This chassis side carries a rear wheel, a broom and a litter drawer in a 340 kg sweeping robot; one design serves both sides, 600 a year, and its edges lie where hands reach, though it is too long for the shop's deburring drum. From the floor under the rear axle: the stub axle sits 125 mm up, with a 30 mm pilot and four M8 on a 56 mm circle, and takes 2,000 N at 73 mm outboard; a 280 mm broom, 372 mm ahead and 140 mm up, must come out sideways; its arm pivots in a 25 mm bush 590 mm ahead and 170 mm up, and swings a 90 mm motor, 584 mm ahead and 325 mm up, from -11 to +13.5 degrees through the right-hand plate. A deck lies 400 mm up, a bulkhead 687 mm ahead, raised side brushes pass below 116 mm at the front, and drawer slides screw on 250 mm up, each with four M5, 175 and 70 mm ahead and 150 and 265 mm behind. A broom cover screws on with three M6: 208 mm ahead and 215 mm up, 462 and 305, 618 and 110. A floor sensor sits 240 mm behind and 200 mm up; its two M4 thread into the plate, 44 mm apart on a line that rises 35 degrees to the rear.

All interfaces lie in one plane, so this is a flat laser-cut plate, welded into the chassis and powder coated. I use 4.76 mm mild steel: the wheel's moment is 2,000 × 73 = 146 N m, and spread over some 300 mm of plate that bends it to about 130 MPa.

The broom passes through an arch 290 mm wide, open at the bottom, which leaves 5 mm round the bristles. Above it 115 mm of plate carries the chassis load past the gap. The motor's window is a 100 mm hole stretched along its swing. It leaves only about 25 mm below the deck and 17 mm at the front edge, the narrowest strip along any edge, and relies on the deck and bulkhead welded there.

The left side doesn't need that window, but with it one plate fits both sides. The pivot hole is reamed for its bush. The floor sensor's two holes, drawn at 4 mm, are cut at 3.3 mm and tapped M4. The front lower corner is cut away for the side brushes, and the long edges are broken on the mill. The arch, where hands draw out the broom, the motor's window and the short edges are broken by hand, 0.5 mm on both faces.

The part in build123d (millimetres):

```python
"""Side plate."""

import math
from functools import cache
from build123d import *

NOSE_BACK = -690
T2 = 3.04
T3 = 4.76
BRUSH_ROOM = 116  # the raised side brushes pass under this height
PLATE_LOW = 62
DECK = 400
PLATE_END = 290
FRONT = NOSE_BACK + T2
WHEEL_R = 125
AXLE_PILOT, AXLE_CIRCLE = (30, 4), 56  # the stub axles are centred in the side plates and bolted on
FLOOR_SENSOR_EARS = 22
REAR_SENSOR, REAR_SENSOR_TURN = (240, 200), 35  # y, z of the rear floor sensor, and the slant of its two screws; it watches the floor 380 behind the rear axle and 100 outside the tyres
BROOM_R = 140
BROOM_AT = (-372, BROOM_R)
PIVOT_AT = (-590, 170)
MOTOR_AT = (-584, 325)
BROOM_SWING = (-11, 1, 13.5)
COVER_SCREWS = [(-208, 215), (-462, 305), (-618, 110)]
SKIRT_Y = (-640, -195)
SLIDE_Z = 250
SLIDE_SCREWS = (-175, -70, 150, 265)
CUT = Mode.SUBTRACT


def figure(points, r=0):
    """A flat polygon with rounded corners; a point's third number is its own radius."""
    face = Face(Wire.make_polygon([(p[0], p[1], 0) for p in points]))
    for p in points:
        if radius := p[2] if len(p) > 2 else r:
            face = face.fillet_2d(radius, [face.vertices().sort_by_distance((p[0], p[1], 0))[0]])
    return face if face.normal_at().Z > 0 else -face


def lobed(*discs):
    """The outline drawn tight round discs (centre, radius), which are listed counterclockwise."""
    spans = []
    for (a, p), (b, q) in zip(discs, discs[1:] + discs[:1]):
        way = Vector(*b) - Vector(*a)
        out = way.normalized().rotate(Axis.Z, -math.degrees(math.acos((p - q) / way.length)))
        spans.append(Edge.make_line(Vector(*a) + out * p, Vector(*b) + out * q))
    return Face(Wire(spans + [Edge.make_tangent_arc(a @ 1, a % 1, b @ 0) for a, b in zip(spans, spans[1:] + spans[:1])]))


def circled(d, count, at=(0, 0), first=45):
    return [(at[0] + d / 2 * math.cos(a), at[1] + d / 2 * math.sin(a)) for k in range(count) for a in [math.radians(first + 360 * k / count)]]


def swung(point, about, angle):
    return tuple((Vector(*point) - Vector(*about)).rotate(Axis.Z, angle) + Vector(*about))[:2]


def holes(d, points):
    """Round holes in the open sketch."""
    with Locations(*points):
        Circle(d / 2, mode=CUT)


def flat(outline, t, *cuts, on=Plane.XY):
    """A piece cut from sheet. Each cut is a window's outline or (diameter, places)."""
    with BuildPart() as plate:
        with BuildSketch(on):
            add(outline)
            for cut in cuts:
                holes(*cut) if isinstance(cut, tuple) else add(cut, mode=CUT)
        extrude(amount=t)
    return plate.part


@cache
def make_side_plate():
    y, z = BROOM_AT
    opening = figure([(y - BROOM_R - 5, 0, 0), (y + BROOM_R + 5, 0, 0), (y + BROOM_R + 5, z + BROOM_R + 5), (y - BROOM_R - 5, z + BROOM_R + 5)], BROOM_R)
    motor = lobed(*((swung(MOTOR_AT, PIVOT_AT, a), 50) for a in BROOM_SWING))
    outline = figure([(SKIRT_Y[0], PLATE_LOW), (PLATE_END, PLATE_LOW), (PLATE_END, DECK), (FRONT, DECK), (FRONT, BRUSH_ROOM)])
    axle = (0, WHEEL_R)
    return flat(outline, T3, opening, motor, (25, [PIVOT_AT]), (6.6, COVER_SCREWS), (5.5, [(y, SLIDE_Z) for y in SLIDE_SCREWS]),
                (AXLE_PILOT[0] + 0.2, [axle]), (9, circled(AXLE_CIRCLE, 4, axle)), (4, circled(2 * FLOOR_SENSOR_EARS, 2, REAR_SENSOR, REAR_SENSOR_TURN)), on=Plane.YZ)


result = make_side_plate()
```
